Each rotor of a toy quadcopter is driven through one gear stage, and this is the driven wheel: 800,000 a year.

Zero is the top of a 2.4 mm collar on the vertical rotor shaft. Above it the shaft has a 1.6 mm knurl up to 2.4, then runs on at 1.5. The nylon pinion has 10 teeth, module 0.3, 20°, shifted +0.3; it stands 5.7 mm from the shaft and spans 0.4 to 3.0. The rotor must turn 2.8 times slower than the motor, at up to 15,400 rpm. Peak torque is 2.8 mN m.

A bronze thrust bush, 2 x 3 mm across, has its face at 3.4. The rotor's lift, 0.2 N, comes to bear there through your part after a rise of 0.4. A fixed ledge lies below, outside radius 2.3, with its top at 0.3. The chamber's radius is 4.9. It runs dry, in household dust.

The ratio gives 28 teeth, and 0.3 x 38/2 = 5.7 mm fits the centres only if the shifts cancel, so the wheel takes -0.3. Acetal runs well dry against nylon, and better than a plastic against itself. At 800,000 a year it is moulded.

The teeth are 1.6 wide, from 1.0 to 2.6. When the rotor rises 0.4, they end at 3.0, still within the pinion. Peak tooth force is 2.8/4.2 = 0.67 N. The tips are 8.8 across, half a millimetre inside the chamber's wall.

A hub 3.8 across and 3 long fits inside the ledge and has a 1.5 bore, 0.1 tight on the knurl. A lead-in at its foot starts the press. Its top face is the thrust bearing: 0.2 N over 3.9 mm² is only 0.05 MPa, but it slides at about 2 m/s, so a life run must confirm the wear.

The part in FreeCAD (millimetres):

```python
"""Gear wheel. The top of the shaft's collar, the brief's zero, lies at z = 19.2 here."""

import math
import FreeCAD as App
import Part
from FreeCAD import Vector

KNURL_BITE = 0.1
MODULE = 0.3
WHEEL_TEETH = 28
SHIFT = 0.3
BACKLASH, DEDENDUM = 0.1, 1.4  # the mesh runs with its centres 0.1 short or long
WHEEL_Z, WHEEL_FACE, WHEEL_HUB_D, WHEEL_HUB = 20.2, 1.6, 3.8, (19.2, 22.2)  # the rotor floats 0.4 under its thrust bush
KNURL_D = 1.6


def gear_outline(teeth, shift, addendum):
    """Involute teeth of 20 degrees, the first one on +x."""
    pressure = math.radians(20)
    pitch = MODULE * teeth / 2
    base, root, tip = pitch * math.cos(pressure), pitch - MODULE * (DEDENDUM - shift), pitch + MODULE * (addendum + shift)
    thick = MODULE * (math.pi / 2 + 2 * shift * math.tan(pressure)) - BACKLASH / 2

    def flank(radius, tooth, side):
        roll = math.acos(min(base / radius, 1))
        angle = 2 * math.pi * tooth / teeth + side * (thick / (2 * pitch) + math.tan(pressure) - pressure - math.tan(roll) + roll)
        return Vector(radius * math.cos(angle), radius * math.sin(angle), 0)

    foot = max(base, root)
    edges = []
    for k in range(teeth):
        for side in (-1, 1):
            edges.append(Part.Arc(*[flank(r, k, side) for r in (foot, (foot + tip) / 2, tip)]).toShape())
            if root < foot:
                edges.append(Part.makeLine(flank(root, k, side), flank(foot, k, side)))
        edges.append(Part.makeLine(flank(tip, k, -1), flank(tip, k, 1)))
        edges.append(Part.makeLine(flank(root, k, 1), flank(root, k + 1, -1)))
    return Part.Face(Part.Wire(Part.sortEdges(edges)[0]))


outline = gear_outline(WHEEL_TEETH, -SHIFT, 1)
outline.translate(Vector(0, 0, WHEEL_Z))
wheel = outline.extrude(Vector(0, 0, WHEEL_FACE))

hub_base = Vector(0, 0, WHEEL_HUB[0])
hub_height = WHEEL_HUB[1] - WHEEL_HUB[0]
wheel = wheel.fuse(Part.makeCylinder(WHEEL_HUB_D / 2, hub_height, hub_base)).removeSplitter()
wheel = wheel.cut(Part.makeCylinder((KNURL_D - KNURL_BITE) / 2, hub_height, hub_base))
wheel = wheel.cut(Part.makeCone(KNURL_D / 2 + 0.15, (KNURL_D - KNURL_BITE) / 2, 0.3, hub_base))

result = wheel.removeSplitter()
Part.show(result)
```
